Each robot charges itself by backing onto a dock, whose sprung fingers press on two of these, one for plus and one for minus. The current is 8 A at 29.2 V. A finger's tip is 3 mm across and may land up to 28 mm off the middle sideways and 4 mm in height.

The part lies on the flat face of a plastic block, about 103 wide and 51 high. From the part's middle, the block has 4.5 mm holes at 24 to each side, through to the back, where nuts and one cable terminal go. The second contact lies 28 higher; keep at least 10 mm of plastic between the two. Nothing may stand proud of the face that the fingers rub on. Expect kitchen damp, wiping with detergent and several dockings a day. Yearly need: 4,000.

The fingers need a flat, hard-wearing surface that conducts, so I take brass sheet 1.5 mm thick, laser-cut and nickel-plated against tarnish and wear.

The landing area, with the finger's own width, is 59 x 11 mm. A bar of 76 x 12 mm with round ends covers it: the straight part is 64 mm long. At 28 mm pitch, 16 mm of plastic remain between the two bars.

Screws from the front would leave heads in the fingers' way. Instead there are two 4 mm holes, 24 mm to each side, reamed for studs that are pressed in flush and reach through the block. The nuts and the cable then lie behind.

Current doesn't set the section: 8 A in 12 x 1.5 mm is 0.44 A/mm². Tumbling takes off the laser's burr before plating, so the edge doesn't scrape the fingers.

The part in CadQuery (millimetres):

```python
"""Charge contact."""

import cadquery as cq

CONTACT = (76, 12, 1.5)
STUD_X = 24
SIDES = (-1, 1)

contact = (
    cq.Workplane("XY")
    .slot2D(*CONTACT[:2])
    .extrude(CONTACT[2])
    .cut(
        cq.Workplane("XY")
        .pushPoints([(side * STUD_X, 0) for side in SIDES])
        .circle(4 / 2)
        .extrude(CONTACT[2])
    )
)

result = contact
```
